A conveyor carries leftover small parts back to a bin. Between the belt's edge and the upright side guard there is a gap that parts would fall into. This part closes it, one on each side.

- Datum: the belt's upper surface and its edge.
- The guard's inner face stands 15 mm outside the belt's edge, is 1,089 mm long and rises 58 mm above the belt.
- Between them lies a rail, its top 3 mm below the belt's surface.
- The belt moves and must not be rubbed.
- Parts are 12 mm or larger, up to 100 g, sometimes damp, and drop in from about 230 mm.
- Whatever lands here must end up on the belt.
- 240 a year.

A fixed lip over the belt's edge closes the gap without touching anything that moves. It is a strip of 1.5 mm stainless 304, as long as the guard, with a single bend.

A 12 mm leg lies flat against the guard for welding. From there the strip slopes down at 45°, 20 mm inward and 20 mm down, so parts slide onto the belt and don't come to rest. It laps the edge by 5 mm, which allows for some wander of the belt.

Its lower edge stands 1 mm above the belt. A 12 mm part can't get under that, and the belt runs free. Stainless suits the damp parts where falling ones wear through the paint. The strip is laser-cut, folded, then welded to its guard and coated with it.

CAD program (CadQuery, mm):

```python
"""Return skirt."""

import math
import cadquery as cq

SHEET = 1.5
BELT_DRUM = 50
BELT_T = 2
RAIL_T = 10
RETURN = (1080, 140, 85, (370, 730), -1, 146)
GUARD_OVER = (-30, -21)
SKIRT_LAP, SKIRT_GAP, SKIRT_LEG = 5, 1, 12  # skirts slope from the guards to just over the belt's edges


def rail_face(conveyor):
    return conveyor[1] / 2 + 5 + RAIL_T


def skirt_ends(conveyor):
    return GUARD_OVER[0], conveyor[0] + GUARD_OVER[1]


def make_skirt(conveyor):
    """y = 0 is the guard's inner face, 15 outside the belt's edge; z = 0 is the axis of the belt's drums, 27 under the belt's upper surface."""
    (start, end), reach, edge = skirt_ends(conveyor), rail_face(conveyor) - conveyor[1] / 2 + SKIRT_LAP, BELT_DRUM / 2 + BELT_T + SKIRT_GAP
    bend = edge + reach
    top = bend + SKIRT_LEG
    slant = SHEET / math.sqrt(2)  # the slope falls at 45 degrees
    inner_bend = bend + SHEET * (math.sqrt(2) - 1)
    return (
        cq.Workplane("YZ")
        .polyline([
            (0, top),
            (0, bend),
            (reach, edge),
            (reach + slant, edge + slant),
            (SHEET, inner_bend),
            (SHEET, top),
        ])
        .close()
        .extrude((end - start) / 2, both=True)
        .edges(cq.selectors.NearestToPointSelector((0, 0, bend)))
        .fillet(2 * SHEET)
        .edges(cq.selectors.NearestToPointSelector((0, SHEET, inner_bend)))
        .fillet(SHEET)
    )


result = make_skirt(RETURN)
```
